One side of the frame that holds a warehouse robot's hoist out over the next column. Sizes in mm: x from the reel shaft, negative towards the overhang; z above the rails.

- Frame corners: x −714 and 232, square to the cross beams; M5 for angles inside at x −661.5, 179.5, z 438, 482.
- Reel bearing's cup, 38 diameter: x 0, z 450.
- Band sheaves, M6: x −275, −615, z 456; each pulls 115 N down and 115 N towards the reel.
- Supporting post, M5: x −205, −219, z 433.5.
- Band guard, M4: x −90, −340, −560, z 484.
- Current brush, M4: x −57, −75, z 450.
- These meet an inner face 308 from the robot's centre line. The beam may reach out to 340, and down to z 405: the posts end there, and the raised gripper comes up to 404.
- Lid, 2 thick, flush at z 505; M4 at x −540, −200, 110, 293.5 from the centre line.
- 1,000 a year.

The beam is 946 long and has the same needs all along: a flat inner face, a ledge for the lid and stiffness. That is an extrusion, in 6063, sawn to a mitre at both ends and drilled.

The section is a closed box 100 high and 24 wide. Its inner wall is 6 thick, so that an M6 thread gets six turns without nuts inside. Strength is no problem: at the post the sheaves bend the beam with 115 x (0.403 + 0.063) = 54 Nm, and the inner wall alone, 6 x 100, would see 5.4 MPa.

A ledge 4 thick runs inward 2 mm below the top, so the lid lies flush and screws straight into it. The 38 bore for the bearing cup goes through the inner wall only, and the outer face stays closed. That face carries eight shallow grooves. The opposite beam has two more M4 holes, at x −489 and −471, z 412, for the sensor that sees the raised gripper. Only that beam carries it, and a plain mirror image would have both holes here with nothing to screw on. So this beam is drilled without them, and is otherwise the other's mirror image.

The model, in FreeCAD:

```python
"""Far beam, on the right as one looks towards the overhang.

x runs inward from the grooved face, y up from the lower edge, which is 405 above the rails,
and z towards the overhang from mid-length, which is 241 from the reel shaft.
"""

import math

import FreeCAD as App
import Part
from FreeCAD import Vector

CELL_X = 480
TOP_Z = 405
LID_Z = 505
BULKHEAD_X = 198
POST_PORTS = (7, 21)
SWITCH_HOLES = (-9, 9)
TOP_FRONT = -714
TOP_REAR = 232
TOP_L, TOP_X = TOP_REAR - TOP_FRONT, (TOP_REAR + TOP_FRONT) / 2
BEAM_H, BEAM_W, BEAM_WALL, BEAM_CROWN, BEAM_LEDGE = LID_Z - TOP_Z, 24, 6, 32, 44
RIB_FIRST, RIB_PITCH, RIB_GROOVES = 12.5, 7.5, 8
CLEAT_HOLE = 28.5
CLEAT_Z = 460
CLEAT_SCREWS = (-22, 22)
LID_T = 2
LID_INSET = 38.5
LID_SCREWS_X = (-540, -200, 110)
REEL_Z = 450
CUP_D = 38
BAND_X = 170
NEAR_BAND_Y = 267
FAR_BAND_Y = 290
SHEAVE_D = 70
SHEAVE_Z = 456
SHEAVES = [(-CELL_X + s * BAND_X + SHEAVE_D / 2, y) for s, y in ((-1, FAR_BAND_Y), (1, NEAR_BAND_Y))]
GUARD_SCREWS = [(x, 484) for x in (-90, -340, -560)]
BRUSH_X = -66


def outline(*corners):
    """A closed face. A corner is (x, y) or (x, y, radius)."""
    points = [Vector(c[0], c[1], 0) for c in corners]
    bends = []
    for i, corner in enumerate(corners):
        p = points[i]
        if len(corner) == 2:
            bends.append((p,))
            continue
        radius = corner[2]
        before = (points[i - 1] - p).normalize()
        after = (points[(i + 1) % len(points)] - p).normalize()
        half = before.getAngle(after) / 2
        reach = radius / math.tan(half)
        middle = p + (before + after).normalize() * (radius / math.sin(half) - radius)
        bends.append((p + before * reach, middle, p + after * reach))
    edges = []
    for i, bend in enumerate(bends):
        edges.append(Part.LineSegment(bends[i - 1][-1], bend[0]).toShape())
        if len(bend) == 3:
            edges.append(Part.Arc(*bend).toShape())
    return Part.Face(Part.Wire(edges))


def pad(face, start, end):
    """Extrudes a face from start to end along z."""
    return face.translated(Vector(0, 0, start)).extrude(Vector(0, 0, end - start))


def beam(length):
    ribs = [c for k in range(RIB_GROOVES) for y in [RIB_FIRST + k * RIB_PITCH] for c in ((0, y - 1.2), (1.2, y - 0.5), (1.2, y + 0.5), (0, y + 1.2))]
    ledge, roof, wall = BEAM_H - LID_T, BEAM_H - BEAM_WALL, BEAM_W - BEAM_WALL
    end = length / 2 + 1
    body = pad(outline((3, 0, 1), (0, 10), *ribs, (0, 67), (3, 85, 100), (9, BEAM_H, 2), (BEAM_CROWN, BEAM_H), (BEAM_CROWN, ledge),
                       (BEAM_LEDGE, ledge, 0.5), (BEAM_LEDGE, roof, 0.5), (BEAM_W, roof, 2), (BEAM_W, 0, 0.5)), -end, end)
    body = body.cut(pad(outline((5.5, 4, 1), (3.8, 11), (3.8, 68), (6.2, 84), (10, roof, 1), (wall, roof, 1), (wall, 4, 1)), -end, end))
    # both ends are mitred at 45 degrees, longest at the grooved face
    low, high = -2, BEAM_LEDGE + 2
    mitre = Part.makePolygon([
        Vector(low, -1, low - length / 2),
        Vector(low, -1, length / 2 - low),
        Vector(high, -1, length / 2 - high),
        Vector(high, -1, high - length / 2),
        Vector(low, -1, low - length / 2),
    ])
    body = body.common(Part.Face(mitre).extrude(Vector(0, BEAM_H + 2, 0)))
    return body.cut(wall_holes([(s * (length / 2 - BEAM_W - CLEAT_HOLE), CLEAT_Z + z) for s in (-1, 1) for z in CLEAT_SCREWS], 5))


def wall_holes(places, d):
    """Holes in a beam's inner wall, each by its place along the beam and its height above the rails."""
    return [Part.makeCylinder(d / 2, BEAM_WALL, Vector(BEAM_W - BEAM_WALL, z - TOP_Z, along), Vector(1, 0, 0)) for along, z in places]


def ledge_holes(places):
    return [Part.makeCylinder(4 / 2, BEAM_WALL, Vector(LID_INSET, BEAM_H - BEAM_WALL, along), Vector(0, 1, 0)) for along in places]


def side_beam():
    """What both side beams have, laid out as the near one. The top sensor's holes are in the near beam only."""
    return beam(TOP_L).cut(
        wall_holes([(-BULKHEAD_X - x - TOP_X, TOP_Z + CLEAT_HOLE) for x in POST_PORTS], 5)
        + wall_holes([(x - TOP_X, SHEAVE_Z) for x, _ in SHEAVES], 6)
        + wall_holes([(BRUSH_X + v - TOP_X, REEL_Z) for v in SWITCH_HOLES], 4)
        + wall_holes([(x - TOP_X, z) for x, z in GUARD_SCREWS], 4)
        + wall_holes([(-TOP_X, REEL_Z)], CUP_D)
        + ledge_holes([x - TOP_X for x in LID_SCREWS_X])
    )


near = side_beam()

result = near.mirror(Vector(0, 0, 0), Vector(0, 0, 1))
Part.show(result)
```
